The position sensors of an industrial arm keep their counts from two AA lithium cells on a small circuit board. A technician must be able to draw the board out of the arm's base through a window, with its leads still plugged in. Design the carrier that joins the board to the window's hatch.

- Datum: the hatch's inner face and the window's centre.
- Window: 62 mm wide, 33 mm high.
- Hatch threads: three M3, 20 mm apart in a level row 0.5 mm above the centre.
- Board: 88 × 56 mm, level, cells on top; four M3 screws on 78 × 46 mm, with 5 mm spacers under it.
- Other wiring passes 130 mm inside the hatch.
- The lead bundle must be anchored to the carrier, so that no pull reaches the plugs.
- Dry indoor air; 1,200 a year.

A board carrier with one fixed end needs only an L. I laser-cut it from 3 mm S235, bend it once, tap it and zinc plate it.

The foot is 22 mm high and takes the three hatch screws 6 mm from its free edge, well clear of the bend. The leg runs 118 mm inward, which leaves 12 mm before the other wiring. It is 56 mm wide, like the board, so it passes the window with 3 mm on each side. It lies 1 mm above the window's lower edge, which leaves the height above the board for the cells.

The board's four M3 threads are cut straight into the leg: 3 mm of steel holds six turns, so no loose nuts can fall into the base. Beyond the board, near the inner end, two 4 mm holes 10 mm apart take a cable tie for the leads.

The model, in FreeCAD:

```python
"""Battery tray. x points down from the foot's top edge, 6.5 mm above the window's centre; z runs inward from the hatch's inner face."""

import math
import FreeCAD as App
import Part
from FreeCAD import Vector


def polar(r, angle, centre=(0, 0)):
    return centre[0] + r * math.cos(math.radians(angle)), centre[1] + r * math.sin(math.radians(angle))


def ring(pcd, count, start=0, centre=(0, 0)):
    return [polar(pcd / 2, start + 360 * k / count, centre) for k in range(count)]


def corners(u, v, centre=(0, 0)):
    return [(centre[0] + a * u, centre[1] + b * v) for a, b in ((1, 1), (-1, 1), (-1, -1), (1, -1))]


CLEAR = {2: 2.4, 3: 3.4, 4: 4.5, 5: 5.5, 6: 6.6}
BACKUP_SIZE = (88, 56)
BACKUP_HOLES = corners(39, 23)
TRAY_FOOT = 22
TRAY_LONG = 118
TRAY_THICK = 3
BACKUP_OFF = 53
TRAY_SCREWS, TRAY_TIE = [(6, y) for y in (-20, 0, 20)], (-18, TRAY_LONG - 6)
TIE_HOLE = 4
X, Y, Z = Vector(1, 0, 0), Vector(0, 1, 0), Vector(0, 0, 1)


def angle_section(heel, toe, high, thick, bend=0):
    """A flat from toe to heel and a leg up from the heel, bent at a radius of one thickness or as given."""
    bend = bend or thick
    outer = bend + thick
    centre = (heel - outer, outer)

    def at(point):
        return Vector(point[0], 0, point[1])

    def line(a, b):
        return Part.LineSegment(at(a), at(b)).toShape()

    def arc(r, start, end):
        return Part.Arc(*[at(polar(r, a, centre)) for a in (start, (start + end) / 2, end)]).toShape()

    return Part.Face(Part.Wire([
        line((toe, 0), (heel - outer, 0)),
        arc(outer, -90, 0),
        line((heel, outer), (heel, high)),
        line((heel, high), (heel - thick, high)),
        line((heel - thick, high), (heel - thick, outer)),
        arc(bend, 0, -90),
        line((heel - outer, thick), (toe, thick)),
        line((toe, thick), (toe, 0)),
    ]))


TRAY_TAPS = [(v, BACKUP_OFF + u) for u, v in BACKUP_HOLES]
TRAY_EYES = ring(10, 2, 0, TRAY_TIE)

section = angle_section(TRAY_FOOT, 0, TRAY_LONG, TRAY_THICK)
section.translate(Y * (-BACKUP_SIZE[1] / 2))
piece = section.extrude(Y * BACKUP_SIZE[1])

# each drill runs 1 mm past both faces of the sheet
through = TRAY_THICK + 2
inside = TRAY_FOOT - TRAY_THICK - 1
holes = [Part.makeCylinder(CLEAR[3] / 2, through, Vector(x, y, -1), Z) for x, y in TRAY_SCREWS]
holes += [Part.makeCylinder(TIE_HOLE / 2, through, Vector(inside, y, z), X) for y, z in TRAY_EYES]
holes += [Part.makeCylinder(3 / 2, through, Vector(inside, y, z), X) for y, z in TRAY_TAPS]

result = piece.cut(holes)
Part.show(result)
```
